A belt drive's case is bolted to a robot's elbow housing. With the case right against the housing the belt goes on slack; it is tight when the case stands off by 2.7 to 3.3 mm. These packing pieces hold that gap, two to a robot, 2,000 a year. The case's foot is 33 mm wide and 124 mm high. From its centre, the belt's opening reaches from 6.5 mm on one side to 13.5 mm on the other, and 37 mm up and down. Four M5 screws pass at 9 mm to either side and 54 mm up and down. The packing goes in after the belt, with the case in place and its screws only slackened. Access is from above and below as long as the housing is on the bench. Once it hangs in the robot's lower arm, an ear of the arm stands 5 mm under the case's foot and bars the way from below.

Since the screws stay in, the packing has to slide past them. Each piece therefore covers half the foot, 33 × 62 mm, and is open toward the middle; one goes in from above and a like one, turned over, from below. The lower one needs some 57 mm of free way to pass its screws, and on the finished robot it has 5. The tension is therefore set on the bench, before the housing goes on the arm; to set it again in this way, the housing has to come off the arm first.

Two slots 5.5 mm wide run from the open end and stop round the M5 screws, with 5.25 mm of metal beyond. The belt's opening is cut away between them, which leaves a leg of 3 mm on one side and 4.75 mm on the other. Those legs follow the foot's narrow lands and close the gap against dust. Most of the clamping falls on the solid end round the screws.

The pieces are laser-cut from 3 mm DC01 and zinc plated. The same outline is also cut from 2.5 mm sheet and from shim steel of 0.2 and 0.3 mm, as sheet of 2.7 or 3.3 mm is not a stock size. Laid together they make 2.7, 2.8, 3, 3.2 and 3.3 mm, which gives the fitter a choice of belt tension without an adjusting screw. Both ends of the foot get the same thickness.

The part in FreeCAD (millimetres):

```python
"""Belt case shim."""

import FreeCAD as App
import Part
from FreeCAD import Vector

CLEAR = {3: 3.4, 4: 4.5, 5: 5.5, 6: 6.6, 8: 9, 10: 11, 12: 13.5, 16: 18}  # ISO 273
CASE_L = 33
CASE_EAR = (124, 10)
CASE_SHIM_T = 3  # the belt goes on slack without it; the fitter picks from 2.7 to 3.3
POCKET_X, POCKET_W, POCKET_H = 20, 20, 74  # belt pocket
SCREWS = (18, 108)  # case screws, across and along


def slot(x, y, d):
    """An open slot that ends round a screw at (x, y)."""
    r = d / 2
    sides = Part.makePolygon([Vector(x - r, y, 0), Vector(x - r, -1, 0), Vector(x + r, -1, 0), Vector(x + r, y, 0)])
    end = Part.Arc(Vector(x + r, y, 0), Vector(x, y + r, 0), Vector(x - r, y, 0)).toShape()
    return Part.Face(Part.Wire(sides.Edges + [end])).extrude(Vector(0, 0, CASE_SHIM_T))


x, y = SCREWS[0] / 2, SCREWS[1] / 2
front = POCKET_X + (POCKET_W - CASE_L) / 2

piece = Part.makeBox(CASE_L, CASE_EAR[0] / 2, CASE_SHIM_T, Vector(-CASE_L / 2, 0, 0))
piece = piece.cut(Part.makeBox(front + x, POCKET_H, CASE_SHIM_T, Vector(-x, -POCKET_H / 2, 0)))
for side in (-1, 1):
    piece = piece.cut(slot(side * x, y, CLEAR[5]))

result = piece.removeSplitter()
Part.show(result)
```
